- Job: passes a finger's push from the roof of a toy drone to a switch on the circuit board below.
- Heights run from the roof's surface, on the button's axis.
- The roof has a round guide, 8.0 mm in bore at its lower end and slightly wider above. It ends 3.5 mm down in a flat ring, 10 mm outside.
- The switch's plunger is 2.0 mm across. Its top lies 14.4 mm down, moves 0.25 mm and needs 1.6 N.
- The button must not fall out when the drone is upside down, nor hold the switch pressed when the stack of shells and board comes out short.
- It is fitted from inside, before the roof goes on.
- It matches the painted roof, and a finger should find its middle by touch.
- 100,000 are needed a year.

A 1.6 N push is tiny, so stiffness is no problem and fit decides the shape. I mould it in ABS, which takes the same paint as the roof.

The head is 7.6 mm across, 0.2 mm a side inside the guide, and stands 0.1 mm above the roof. A shallow dish marks its middle. Below the guide a 9.4 mm flange keeps the button in. It sits 0.35 mm under the guide's end, so the button can rise by that much if the switch stands high, and the switch stays free.

A central stem reaches down to the plunger. It is 2.4 mm across at its end, a little wider than the plunger, and thickens upward by the draft. At 1.6 N it carries only 0.35 MPa. The head is hollow round the stem, with walls of about 1 mm, so the visible face stays flat round the dish. Over the stem it will sink a little, because the stem's root is 2.8 mm thick and the face there only 0.9 mm. That mark falls inside the dish, whose floor is 4.0 mm across, and makes it slightly deeper.

The part in CadQuery (millimetres):

```python
"""Button. z points up along its axis, and the roof's surface lies at z = 38.5 (ROOF)."""

import cadquery as cq

WALL = 1.0
LEAN = 0.014  # draft of 0.8 degrees, in mm a mm
ROOF = 38.5
BUTTON_D = 7.6
BUTTON_GUIDE = 35.0
BUTTON_FLOAT = 0.35
BUTTON_FLANGE = BUTTON_GUIDE - BUTTON_FLOAT - WALL
BOARD_T, BOARD_Z = 0.8, 21.8
SWITCH_HEIGHT = 1.5


def turned(*steps):
    """Revolves steps (diameter, z) about the z axis."""
    points = [(0, steps[0][1]), *((d / 2, z) for d, z in steps), (0, steps[-1][1])]
    return cq.Workplane("XZ").polyline(points).close().revolve(360, (0, 0, 0), (0, 1, 0))


def boss(d, z0, z1):
    """A round boss or hole, d across at z1 and wider by the draft at z0."""
    return turned((d + 2 * LEAN * abs(z1 - z0), z0), (d, z1))


foot = BOARD_Z + BOARD_T + SWITCH_HEIGHT
button = (
    turned((BUTTON_D + 1.8, BUTTON_FLANGE), (BUTTON_D + 1.8, BUTTON_FLANGE + WALL), (BUTTON_D, BUTTON_FLANGE + WALL),
           (BUTTON_D - 0.1, ROOF - 0.2), (BUTTON_D - 0.8, ROOF + 0.1))
    .cut(boss(BUTTON_D - 2.1, BUTTON_FLANGE, ROOF - 1))
    .union(boss(2.4, ROOF - 1, foot))  # stem
    .cut(turned((5.2, ROOF + 0.1), (4.0, ROOF - 0.1)))
)

result = button
```
